The camera on top of a robot's mast needs a bracket that hangs it from its tilt servo.

The datum is where the tilt axis (y, to the right) crosses the pan axis (z, up); x points to the rear. The servo's output faces left at y = -37. It has two M3 threads at x = ±8 and a 7 mm hollow shaft that brings out six wires. The housing round the servo reaches 17 mm from the tilt axis, and 20 mm straight down, from y = -34 to 13. Below it is the mast's knuckle, a 50 mm drum with its axis 83 mm under the tilt axis; when the camera faces forward, the drum lies along y from -69 to -18.

The camera's flat underside lies at z = 24, from x = -2 to 130 and y = -36 to 36. M4 screws enter it from below at (32, 10) and (76, 10), and its wires at (45, -22) through a 10 mm rubber insert. It weighs about 1 kg, centred near x = 64.

It tilts 80° either way, outdoors, on a machine that climbs stairs. Sixty a year.

Servo and camera meet at a right angle, so one bend does it. I cut an L from 3 mm 5052 and fold it: a leg against the servo's output and a shelf under the camera.

The shelf's underside is 21 mm from the tilt axis. The housing reaches 17 mm above and beside the axis, so they pass with 4 mm between them at every tilt. The shelf is 106 mm long and 70 mm deep, or 62 mm behind x = 60, and carries both camera screws. A 10.5 mm hole lets the wire insert through, and a 7 mm hole in the leg continues the servo's hollow shaft.

A leg as long as the shelf would not clear the mast's knuckle. With the camera facing forward and tilted 80° up, the knuckle reaches 25 - 83 × cos 80° = 10.6 mm on the bracket's own z, and the leg's rear end would come down to 6 mm, so they would overlap by 4.6 mm. Leg and bend therefore end at x = 60. The leg's lower corner there stays √(21.7² + 20.4²) = 29.8 mm from the axis of the 25 mm radius drum, which leaves almost 5 mm. Behind it the shelf's edge lies at y = -32, 1 mm clear of the bend, so the sheet folds without a notch; the shelf's underside passes the knuckle by 10 mm. When the camera is panned so that its back lies over the knuckle, shelf and camera meet it at about 55° up, whatever the leg's shape. There 80° is out of reach, and I ask the controller's designer to stop the tilt at 50°.

The weakest place is the leg at the servo's screws, where the holes leave about 24 mm of width. There 10 N at 38.5 mm gives 6 × 385 / (24 × 3²) = 11 MPa, so even a tenfold jolt on the stairs stays below the sheet's 193 MPa yield. The leg's lower rear corner carries nothing and is cut away.

The part in FreeCAD (millimetres):

```python
"""Camera cradle."""

import math
import FreeCAD as App
import Part
from FreeCAD import Vector

X = Vector(1, 0, 0)
Y = Vector(0, 1, 0)
Z = Vector(0, 0, 1)
CLEAR = {2.5: 2.9, 3: 3.4, 4: 4.5, 5: 5.5, 6: 6.6}  # ISO 273 clearance holes


def circle_of(d, count, start=0):
    return [(d / 2 * math.cos(a), d / 2 * math.sin(a)) for a in (math.radians(start + 360 * k / count) for k in range(count))]


BEND_R = {2: 2, 3: 4, 4: 5}  # inside radius by sheet thickness
SERVO_OUT = 3
SERVO_BOLTS = circle_of(16, 2)
TILT_FROM = -34
CAMERA_UP = 24
CRADLE_FOLD = [(TILT_FROM - SERVO_OUT - 1.5, -14), (TILT_FROM - SERVO_OUT - 1.5, CAMERA_UP - 1.5), (30, CAMERA_UP - 1.5)]
CAMERA_FEET, CAMERA_WIRE_HOLE = [(32, 10), (76, 10)], (45, -22)
WIRE_BUSH = 10


def at_y(spots, y):
    return [(x, y, z) for x, z in spots]


def at_z(spots, z):
    return [(x, y, z) for x, y in spots]


def holes(points, way, d, depth):
    return [Part.makeCylinder(d / 2, depth, Vector(*p), way) for p in points]


def slab(points, ys):
    """A side view of (x, z) corners, extruded between two y."""
    corners = [Vector(*p) for p in at_y(points + points[:1], ys[0])]
    return Part.Face(Part.makePolygon(corners)).extrude(Y * (ys[1] - ys[0]))


def fold(line, t, limits):
    """Sheet of thickness t, bent from an upright leg into a level top along a middle line of (y, z), between two x."""
    (leg, bottom), (_, top), (end, _) = line
    x = limits[0]
    inner, outer = BEND_R[t], BEND_R[t] + t
    y, z = leg - t / 2 + outer, top + t / 2 - outer  # centre of the bend

    def bend(r):
        s = r * math.sqrt(0.5)
        return Vector(x, y - r, z), Vector(x, y - s, z + s), Vector(x, y, z + r)

    a, b, c = bend(outer)
    d, e, f = bend(inner)
    corners = [Vector(x, end, top + t / 2), Vector(x, end, top - t / 2),
               Vector(x, leg + t / 2, bottom), Vector(x, leg - t / 2, bottom)]
    profile = Part.Wire([
        Part.Arc(a, b, c).toShape(),
        Part.LineSegment(c, corners[0]).toShape(),
        Part.LineSegment(corners[0], corners[1]).toShape(),
        Part.LineSegment(corners[1], f).toShape(),
        Part.Arc(f, e, d).toShape(),
        Part.LineSegment(d, corners[2]).toShape(),
        Part.LineSegment(corners[2], corners[3]).toShape(),
        Part.LineSegment(corners[3], a).toShape(),
    ])
    return Part.Face(profile).extrude(X * (limits[1] - limits[0]))


def make_camera_cradle():
    leg = CRADLE_FOLD[0][0] - 1.5
    cradle = fold(CRADLE_FOLD, 3, (-16, 90))
    cradle = cradle.cut(slab([(16, -20), (100, -20), (100, 6), (24, 6)], (leg - 1, leg + 4)))
    cradle = cradle.cut(slab([(60, -20), (100, -20), (100, 30), (60, 30)], (leg - 1, leg + 8)))  # leg and bend end before the mast's knuckle
    cuts = holes([(0, leg, 0)], Y, 7, 3)
    cuts += holes(at_y(SERVO_BOLTS, leg), Y, CLEAR[3], 3)
    cuts += holes(at_z(CAMERA_FEET, CAMERA_UP), -Z, CLEAR[4], 3)
    cuts += holes(at_z([CAMERA_WIRE_HOLE], CAMERA_UP), -Z, WIRE_BUSH + 0.5, 3)
    return cradle.cut(cuts).removeSplitter()


result = make_camera_cradle()
Part.show(result)
```
